Two steel compression springs work one inside the other in a robot's balancing cylinder. As they shorten they bow a little, and bare coils would rub or hook into each other. A guide is wanted between them.

Distances are from the floor of a round socket in the cylinder's cast-iron head, which holds the guide:

- Socket: 142.2 mm across, 13 mm deep.
- Larger spring: 144 mm inside. It seats at the socket's mouth.
- Smaller spring: 134 mm outside when free, about 0.7 mm more when compressed. It seats on the socket's floor.
- In service the piston's face comes as near as 276 mm, and goes out to 464 mm.

The guide should cover about half of the springs' longest length. It must not score the wire, because a scratch starts a fatigue crack. Some grease is present. Quantity: 3,000 a year.

Only 5 mm lies between the two springs, and the guide must be softer than the wire it touches. A plain tube of wound cotton-phenolic does it. It can't scratch spring steel, it stands grease, and it is sold as tube, so the only work is to saw it to length.

The outside is 142 mm. That leaves 1 mm a side within the larger spring, and 0.1 mm a side in the socket for epoxy, which holds the sleeve in the head. The wall is 2 mm, so the bore is 138 mm. The smaller spring then has 2 mm a side when free, and still more than 1.6 mm when its coils have grown under load.

At 235 mm long, the sleeve covers half of the 464 mm that the springs have at their longest. At their shortest in service, its free end stays 276 − 235 = 41 mm clear of the piston, so it isn't struck.

CAD program (build123d, mm):

```python
"""Inner sleeve."""

from collections import namedtuple
from build123d import *

SEAT_PLAY = 2
Spring = namedtuple("Spring", "outer wire coils free")
SPRINGS = {  # with closed and ground ends, nested 5 apart: 67 N/mm and 14 to 27 kN together, 740 MPa at most
    "Outer spring": Spring(234, 22, 8.5, 710), "Second spring": Spring(180, 18, 11, 660), "Inner spring": Spring(134, 14, 14.75, 630),
}
SLEEVES = {"Outer sleeve": "Outer spring", "Inner sleeve": "Second spring"}  # each is bonded into the head, stands in this spring, guides the next one and keeps their coils apart
SLEEVE_WALL = 2
SLEEVE_LENGTH = 235
SPRING_PILOTS = {name: s.outer - 2 * s.wire - SEAT_PLAY for name, s in SPRINGS.items()}


def on_z(z, x=0, y=0, way=1):
    """A plane square to z; its own x is the piece's x."""
    return Plane((x, y, z), x_dir=(1, 0, 0), z_dir=(0, 0, way))


outside = SPRING_PILOTS[SLEEVES["Inner sleeve"]]
wall = SLEEVE_WALL
length = SLEEVE_LENGTH
start = 0

with BuildPart() as solid:
    with BuildSketch(on_z(start)):
        Circle(outside / 2)
        Circle(outside / 2 - wall, mode=Mode.SUBTRACT)
    extrude(amount=length)

result = solid.part
```
